- Keeps two upright copper jaws pressed on a fuse blade for decades, although warm copper relaxes.
- Datum: z from the top of the copper plate that the jaws rise from; x from the jaws' middle, positive toward the cable; mm.
- Jaws: outer faces 9.3 apart when the force is set, 9.4 to 9.8 with a blade in. Each has a 2.7 hole at x 0, z 24, to locate the spring.
- Force wanted at each hole: 75 to 105 N over that range.
- The blade's lower edge is at z 13.7. Low over the plate there is free room across it from x −1.7 to 2.7 above z 1.1, narrowing to x 1.2 at z 0; from z 2.2 up the jaws' legs, 20 wide overall, twist into it. Cheeks 20.3 apart rise to z 0.8 beside the plate.
- Nothing may stand out more than 18 from the centre line.
- It is fitted once, spread by a fixture. 200,000 a year.

The force has to reach both jaws from outside and pass under the blade, so I bend one round wire into a yoke: a crossbar low over the plate, two upright arms, and two ends that slope in at 40° to the holes. It lies in one plane, which a CNC wire former makes without a special tool, and is phosphated.

The wire is 3 mm. With arms 22.8 mm high and 23.6 mm apart the rate is about 48 N/mm by estimate. Bent to press 76 N at 9.3 mm, it gives 81 to 100 N over the blade range. At 100 N the crossbar sees 100 × 22.8 / 2.65 = 860 MPa, which hard-drawn spring wire keeps up.

The corners have a 5 mm radius on the wire's axis, which also lifts the wire clear of the cheeks. The ends are chamfered by 0.5 mm, so that their edges sink about 0.6 mm into the holes and cannot slip off.

The model, in build123d:

```python
"""Jaw spring, drawn as fitted, with the jaws' outer faces 9.3 mm apart; bent free, its ends stand 1.6 mm closer together.

The origin is on the crossbar's axis, which lies at z 2, x 1 of the brief; from there the yoke leans 2.6°, so that its ends meet the holes at x 0.
"""

from math import radians, tan
from build123d import *

T = 1.8
JAW_GAP = 5.7
WIRE, YOKE_W, YOKE_R, YOKE_SLOPE, WIRE_CHAMFER = 3, 23.6, 5, 40, 0.5
TIP_Y = JAW_GAP / 2 + T
TIP_Z = 22.8
KNEE_Z = TIP_Z - (YOKE_W / 2 - TIP_Y) * tan(radians(YOKE_SLOPE))
YOKE = [(-TIP_Y, TIP_Z), (-YOKE_W / 2, KNEE_Z), (-YOKE_W / 2, 0), (YOKE_W / 2, 0), (YOKE_W / 2, KNEE_Z), (TIP_Y, TIP_Z)]

with BuildPart() as spring:
    with BuildLine(Plane.YZ) as path:
        FilletPolyline(YOKE, radius=YOKE_R)
    with BuildSketch(Plane(path.line @ 0, z_dir=path.line % 0)):
        Circle(WIRE / 2)
    sweep()
    chamfer(faces().filter_by(GeomType.PLANE).edges(), WIRE_CHAMFER)

result = spring.part
```
